In the arm of a toy drone a motor lies across the upright rotor shaft, and this gear must turn the shaft at just under half the motor's speed, 19,900 rpm at most; 800,000 a year. From the point where the two axes meet, the acetal pinion has 11 teeth of module 0.4 and lies 3.5 to 5.9 mm out, on a 1 mm motor shaft that runs on inward to 2 mm from the rotor's axis. The rotor shaft is 1.5 mm thick, with a knurl for the gear, above a 2 mm collar that ends at height 0. A fixed bush flange, 3.6 mm across, has its underside at 3.35 mm, in a round housing about 11 mm wide with its roof at 3.65 mm; the gear carries 1.8 mN m, 5.2 mN m when stalled, and passes 0.27 N of lift up to the flange.

With the axes at 90° and a plain spur pinion, a crown gear is the simple answer: the pinion may sit a little in or out without changing the mesh. Twenty-three teeth give 2.09 to 1, and since 11 and 23 share no factor, the wear spreads over all teeth.

I mould it in PA6, which runs well against acetal. The teeth hang from a 0.7 mm disc, 10.4 mm across, between 4.4 and 5.15 mm radius. A crown tooth's pressure angle grows outward, so the flanks are steep inside and flatter outside. Stalled, one tooth takes about 5.2/4.8 = 1.1 N. At its tip and on the narrowest root, 0.72 mm, that bends it to about 14 N/mm².

A 3.4 mm hub stands on the collar, with a 1.46 mm bore for a press fit. On top, a shallow dish runs 0.1 mm below the bush's flange and takes the lift there. The gate is on the hub's foot, outside the collar.

The model, in CadQuery:

```python
"""Crown gear."""

import cadquery as cq

POD_ROOM = 3.65
CROWN_TEETH = 23
PRESS = 0.04
CROWN_TIP, CROWN_ROOT, CROWN_TOP, CROWN_HUB_D = 1.9, 2.7, 3.4, 3.4
CROWN_TOOTH = [(4.4, 0.3, 0.72), (5.15, 0.16, 1.09)]  # radius, width at the tip, width at the root; straight flanks
SHAFT_D = 1.5
FLANGE_D = 3.6
FLANGE_T = 0.3
END_PLAY = 0.1


def turned(profile):
    """A profile of (radius, z) revolved about z."""
    return cq.Workplane("XZ").polyline(profile).close().revolve(360, (0, 0, 0), (0, 1, 0))


hole, rim, thrust = (SHAFT_D - PRESS) / 2, CROWN_TOOTH[1][0] + 0.06, POD_ROOM - FLANGE_T - END_PLAY
sections = [
    cq.Wire.makePolygon(
        [cq.Vector(-radius, y, z) for y, z in [(-tip / 2, CROWN_TIP), (tip / 2, CROWN_TIP), (root / 2, CROWN_ROOT), (-root / 2, CROWN_ROOT)]],
        close=True,
    )
    for radius, tip, root in CROWN_TOOTH
]
tooth = cq.Solid.makeLoft(sections, True)
teeth = cq.Workplane("XY").polarArray(0, 0, 360, CROWN_TEETH).eachpoint(lambda loc: tooth.moved(loc))
gear = turned([(hole + 0.1, 0), (CROWN_HUB_D / 2 - 0.05, 0), (CROWN_HUB_D / 2, 2.1), (CROWN_HUB_D / 2 + 0.6, CROWN_ROOT), (rim, CROWN_ROOT), (rim, CROWN_TOP),
               (FLANGE_D / 2 + 0.3, CROWN_TOP), (FLANGE_D / 2 + 0.1, thrust), (hole, thrust), (hole, 0.3)]).union(teeth)

result = gear
```
